Design the gear case for a robot vacuum's main roller. Datum: the motor's axis, x toward the output shaft, z = 0 on the flat end of the roller housing, gears on +z.

- Motor, on the -z side: 27.7 mm can, boss 10 mm across and 1.5 mm high, M2.5 threads 3 mm deep at y ±8, taking screws 4 mm long. It takes 10.8 W and turns about 4 W of that into heat.
- Gears, all between z 2.1 and 10.9: 10.6 mm across at x 0, 38 mm at x 23.1 on a fixed 2 mm pin, 18.8 mm at x 38.1.
- The output shaft runs in a bush 6 x 10 x 6 mm. The housing has a 13.7 mm hole for it.
- A flat cover closes the case at z 11.2. Screws of 2.2 mm pass through cover and case into the housing at (15.4, 23.3) and (26.4, -24.7).

The roller can jam at 0.15 N m. 100,000 a year.

The motor bolts straight onto this part and heats it, so ABS is too near its softening point. Glass-filled nylon stays stiff there and keeps the shaft distances. At this volume it is moulded.

The case is a tray 11.2 mm deep with 1.8 mm walls that follow the gears, about 1 mm clear of the large wheel. The outline is 14.5 mm in radius round the motor, 22 mm round the middle gear and 12 mm round the output.

The motor's screw heads sink to a seat 1.5 mm thick. A 4 mm screw then enters the motor by 2.5 mm and can't bottom in its 3 mm thread.

Round the bush a boss 13.5 mm across runs down to z -4.2. It gives the bush its full length and locates the case in the housing's hole. The pin presses into a 1.98 mm bore, with a small raised pad for the gear to run on. Ears carry the two through screws, and a third ear near the motor holds the cover alone.

The part in CadQuery (millimetres):

```python
"""Drive case."""

import math
import cadquery as cq

DRAFT, DEEP_DRAFT = 0.6, 1
PILOT = {1.9: 1.5, 2.2: 1.75, 2.6: 2.05, 2.9: 2.3}  # cored holes for thread-forming screws
PIN_BORE = 1.98
ROLLER_STAGES = [(0.6, 15, 62), (0.6, 20, 30)]


def shafts(stages):
    """Distance of each shaft of a train from its motor."""
    return [sum(m * (a + b) / 2 for m, a, b in stages[:k]) for k in range(len(stages) + 1)]


ROLLER_SHAFTS = shafts(ROLLER_STAGES)
CASE_WALL = 1.8
CASE_DEPTH = 11.2
MOTOR_SEAT = 1.5
ROLLER_X = 12
ROLLER_Z = 19
DRIVE_Y, DRIVE_LEAN = 83, 120
DRIVE_SCREWS = [(-19.5, 27), (27.5, 41.5), (-23, 56)]  # x and z in the robot's axes, which DRIVE turns into the case's x and y; the first two reach the housing
SIDES = (-1, 1)


def sin(a):
    return math.sin(math.radians(a))


def cos(a):
    return math.cos(math.radians(a))


def narrowing(z0, z1, taper):
    """What a wall with draft moves inward from z0 to z1."""
    return abs(z1 - z0) * math.tan(math.radians(taper))


def disc(d, places, z0, z1):
    """Straight round bodies from z0 to z1."""
    return cq.Workplane("XY", origin=(0, 0, z0)).pushPoints(places).circle(d / 2).extrude(z1 - z0)


def cone(d, at, z0, z1):
    """A disc at z0, extruded to z1 with deep draft."""
    return cq.Solid.makeCone(d / 2, d / 2 - narrowing(z0, z1, DEEP_DRAFT), abs(z1 - z0),
                             cq.Vector(at[0], at[1], z0), cq.Vector(0, 0, z1 - z0))


def hull(x0, r0, x1, r1, z0, z1, taper=DRAFT):
    """Two circles on the x axis and their common tangents at z0, narrowing down to z1 by the draft angle."""
    c = (r0 - r1) / (x1 - x0)
    n = math.sqrt(1 - c * c)
    wires = []
    for z, inset in ((z1, narrowing(z0, z1, taper)), (z0, 0)):
        a, b = r0 - inset, r1 - inset
        wires.append(
            cq.Workplane("XY", origin=(0, 0, z))
            .moveTo(x0 + a * c, a * n)
            .threePointArc((x0 - a, 0), (x0 + a * c, -a * n))
            .lineTo(x1 + b * c, -b * n)
            .threePointArc((x1 + b, 0), (x1 + b * c, b * n))
            .close()
            .val()
        )
    return cq.Workplane(obj=cq.Solid.makeLoft(wires, True))


def bore(d, x, z0, z1, lead=0.25):
    """A pin hole from z0 to z1 with a lead-in at z0."""
    way = math.copysign(lead, z1 - z0)
    return (
        cq.Workplane("XZ", origin=(x, 0, 0))
        .polyline([(0, z0), (d / 2 + lead, z0), (d / 2, z0 + way), (d / 2, z1), (0, z1)])
        .close()
        .revolve(360, (0, 0), (0, 1))
    )


def cored(body, d, places, z0, z1):
    """Screw holes from z0 to z1 with draft; d is their mean size."""
    for at in places:
        body = body.cut(cone(round(d + narrowing(z0, z1, DEEP_DRAFT), 2), at, z0, z1))
    return body


DRIVE = cq.Plane(
    origin=(ROLLER_X + ROLLER_SHAFTS[-1] * cos(DRIVE_LEAN), DRIVE_Y, ROLLER_Z + ROLLER_SHAFTS[-1] * sin(DRIVE_LEAN)),
    xDir=(-cos(DRIVE_LEAN), 0, -sin(DRIVE_LEAN)),
    normal=(0, 1, 0),
)
DRIVE_HOLES = [DRIVE.toLocalCoords(cq.Vector(x, DRIVE_Y, z)).toTuple()[:2] for x, z in DRIVE_SCREWS]


def drive_stages(inset=0.0):
    """Plan of the case round each pair of gears."""
    motor, middle, out = ROLLER_SHAFTS
    return (motor, 14.5 - inset, middle, 22 - inset), (middle, 21.9 - inset, out, 12 - inset)


ROLLER_MOTOR = dict(boss=10, holes=8, thread=2.5)

motor, middle, out = ROLLER_SHAFTS

# Case round the gears, with an ear for each screw
first, second = drive_stages()
case = hull(*first, CASE_DEPTH, 0, DEEP_DRAFT).union(hull(*second, CASE_DEPTH, 0, DEEP_DRAFT))
for at, x in zip(DRIVE_HOLES, (middle, middle, motor)):
    reach = math.hypot(at[0] - x, at[1])
    ear = (
        hull(reach * 0.8, 2.7, reach, 2.7, CASE_DEPTH, 0, DEEP_DRAFT)
        .rotate((0, 0, 0), (0, 0, 1), math.degrees(math.atan2(at[1], at[0] - x)))
        .translate((x, 0, 0))
    )
    case = case.union(ear)

# Room for the gears
for room in drive_stages(CASE_WALL):
    case = case.cut(hull(*room, CASE_DEPTH, CASE_WALL).faces("<Z").edges().fillet(CASE_WALL / 2))

case = case.union(cone(13.5, (out, 0), 0, CASE_WALL - 6))
case = case.union(disc(4, [(middle, 0)], CASE_WALL, 2))

# Grips an output bush in the case's floor; the outer end has draft
case = case.cut(bore(9.96, out, CASE_WALL, CASE_WALL - 6, 0.3))
case = case.cut(cone(10.1, (out, 0), CASE_WALL - 6, CASE_WALL - 3.2))

case = case.cut(bore(PIN_BORE, middle, 2, 0, 0.15))
case = cored(case, 2.6, DRIVE_HOLES[:2], 0, CASE_DEPTH)
case = cored(case, PILOT[2.2], DRIVE_HOLES[2:], CASE_DEPTH, CASE_DEPTH - 9)

# Holes for the motor's boss and its two face screws, whose heads are sunk
face_screws = [(0, s * ROLLER_MOTOR["holes"]) for s in SIDES]
case = case.cut(disc(ROLLER_MOTOR["boss"] + 0.1, [(0, 0)], 0, CASE_WALL))
case = case.cut(disc(ROLLER_MOTOR["thread"] + 0.3, face_screws, 0, CASE_WALL))
case = case.cut(disc(2 * ROLLER_MOTOR["thread"] + 0.4, face_screws, MOTOR_SEAT, CASE_WALL))

result = case
```
